- Stands one camera and its ring light on a flat plate, looking along the plate at a cable.
- Datum: the plate's surface, and the camera's front face, which is square to it.
- Camera: 29 mm square, 32 long, 55 g; two M3 threads in its front face, 23 mm apart, level with the lens. The lens is 14 mm wide and 19 long, its axis 18 mm above the plate.
- Light board: 54 x 26 mm, round the lens, 10 mm in front of the camera's face, on two M3 standoffs 44 mm apart that are pressed into 4.2 mm holes.
- The plate is 3 mm thick, with two 3.4 mm holes 36 mm apart, 19 mm in front of the camera's face. Screws come from its far side.
- The aim must hold through knocks and vibration.
- 80 a year, in damp air.

Camera and light both hang on one upright face, and the plate needs a foot, so an angle of 3 mm 5052 does it: cut, folded once, and drilled and tapped in a jig. It is 56 mm wide, just over the light board, and 38 mm high.

The foot points toward the cable, under the light board, because the camera's body fills the other side. It has two M3 threads for screws from the far side. An M3 x 6 passes 3 mm of plate and 3 mm of foot and ends flush, so nothing rises toward the board, whose lower edge is only 2 mm above the foot.

On the lens's axis, 18 mm up, the upright has a 14.5 mm window, two 3.4 mm holes for the camera's screws and two 4.2 mm holes for the standoffs. All lie on one line. The window and the standoffs' holes are made in one set-up, so lens and light stay concentric. At 55 g the camera hardly loads the fold; the sheet's thickness serves the threads.

The model, in build123d:

```python
"""Camera mount. Its foot lies on z = 0, and the camera looks along -X."""

from build123d import *

PLATE = 3
DISH_Y = 548
DISH_DEPTH = 116
BACK_Y = DISH_Y + DISH_DEPTH
CAMERA_Y = DISH_Y + DISH_DEPTH - 18
CAMERA_HOLES = 23
CAMERA_LENS = 14
MOUNT_W, MOUNT_H, MOUNT_FOOT, MOUNT_SCREWS = 56, 38, 28, [(-19, -18), (-19, 18)]
LIGHT_HOLES = [(-22, 0), (22, 0)]
CLEAR = {3: 3.4, 4: 4.5, 5: 5.5, 6: 6.6}
RIGHT = (1, 0, 0)
BACK = (0, 1, 0)
UNDER_PLANE = (Align.CENTER, Align.CENTER, Align.MAX)


def rounded(*corners):
    """A polygon; a third number rounds that corner."""
    with BuildSketch() as sketch:
        Polygon(*[corner[:2] for corner in corners], align=None)
        for x, y, radius in [corner for corner in corners if len(corner) == 3]:
            fillet(sketch.vertices().sort_by_distance((x, y, 0))[0], radius)
    return sketch.sketch


def inner_line(corners, thickness):
    """The other face of a sheet that lies to the left of the line through the corners."""
    ways = [(Vector(*b[:2]) - Vector(*a[:2])).normalized() for a, b in zip(corners, corners[1:])]
    inner = []
    for corner, before, after in zip(corners, [ways[0], *ways], [*ways, ways[-1]]):
        shift = Vector(-before.Y - after.Y, before.X + after.X) * (thickness / (1 + before.dot(after)))
        radius = [r - thickness * (1 if before.cross(after).Z > 0 else -1) for r in corner[2:]]
        inner.append((corner[0] + shift.X, corner[1] + shift.Y, *radius))
    return inner


def folded(corners, thickness):
    """The section of a folded sheet."""
    return rounded(*corners, *reversed(inner_line(corners, thickness)))


def top(z):
    return Plane.XY.offset(z)


def facing(origin, normal, across=None):
    """A plane that looks along the normal."""
    return Plane(origin, x_dir=across or (BACK if abs(normal[0]) > 0.01 else RIGHT), z_dir=normal)


def pair(distance, centre=(0, 0)):
    return [(centre[0] - distance / 2, centre[1]), (centre[0] + distance / 2, centre[1])]


def drill(plane, diameter, depth, points=((0, 0),), lead_in=0):
    """Holes into the face on the plane."""
    with Locations(*[plane.location * Pos(*point) for point in points]):
        Cylinder(diameter / 2, depth, align=UNDER_PLANE, mode=Mode.SUBTRACT)
        if lead_in:
            Cone(diameter / 2, diameter / 2 + lead_in, lead_in, align=UNDER_PLANE, mode=Mode.SUBTRACT)


STANDOFF_D = 4.2  # hole for an M3 clinch standoff

with BuildPart() as part:
    extrude(Plane.XZ * folded([(-MOUNT_FOOT, 0), (0, 0, 2 * PLATE), (0, MOUNT_H)], PLATE), MOUNT_W / 2, both=True)
    drill(top(PLATE), 3, PLATE, MOUNT_SCREWS)
    face = facing((0, 0, BACK_Y - CAMERA_Y), RIGHT)
    drill(face, CAMERA_LENS + 0.5, PLATE)
    drill(face, CLEAR[3], PLATE, pair(CAMERA_HOLES))
    drill(face, STANDOFF_D, PLATE, LIGHT_HOLES)

result = part.part
```
